A converter module in a battery charger is an open-topped aluminium case that also serves as its air duct, and it needs a closure that can be removed to reach the fuses. Measured from the middle of the case, the opening runs to x ±150 and y ±88 mm, the end walls finish at x ±151.5, and flanges level with them run out to y ±105, with M3 threads at x −135, 0 and 135, y ±99. A fan pulls up to 90 Pa of suction inside, about 9 mm is free above the flanges, and 1,500 are needed a year.

The flanges and end walls finish at one level, so a flat plate closes the duct on all four sides and needs no bends. It is 303 × 210 mm, flush with the case's ends and flange edges.

I make it from 1.5 mm aluminium 5052-H32, punched on the turret. Aluminium on an aluminium case makes no corroding pair. Across the 176 mm opening, 90 Pa bends a 1.5 mm strip by only about 0.06 mm.

Six 3.4 mm holes match the M3 threads, with 0.4 mm of play for the spread between punched plate and folded case. Ordinary pan-head screws, 2.4 mm high, fit in the 9 mm above, so the plate needs no countersinks.

The part in CadQuery (millimetres):

```python
"""Module lid."""

import cadquery as cq

M3_CLEAR = 3.4
CASE_L = 303
CASE_W = 179
CASE_T = 1.5
CASE_FLANGE = 17
LID_W = CASE_W + 2 * (CASE_FLANGE - CASE_T)
LID_SCREWS = [(x, s * (LID_W / 2 - 6)) for s in (-1, 1) for x in (-135, 0, 135)]

lid = (
    cq.Workplane("XY")
    .rect(CASE_L, LID_W)
    .pushPoints(LID_SCREWS)
    .circle(M3_CLEAR / 2)
    .extrude(CASE_T)
)

result = lid
```
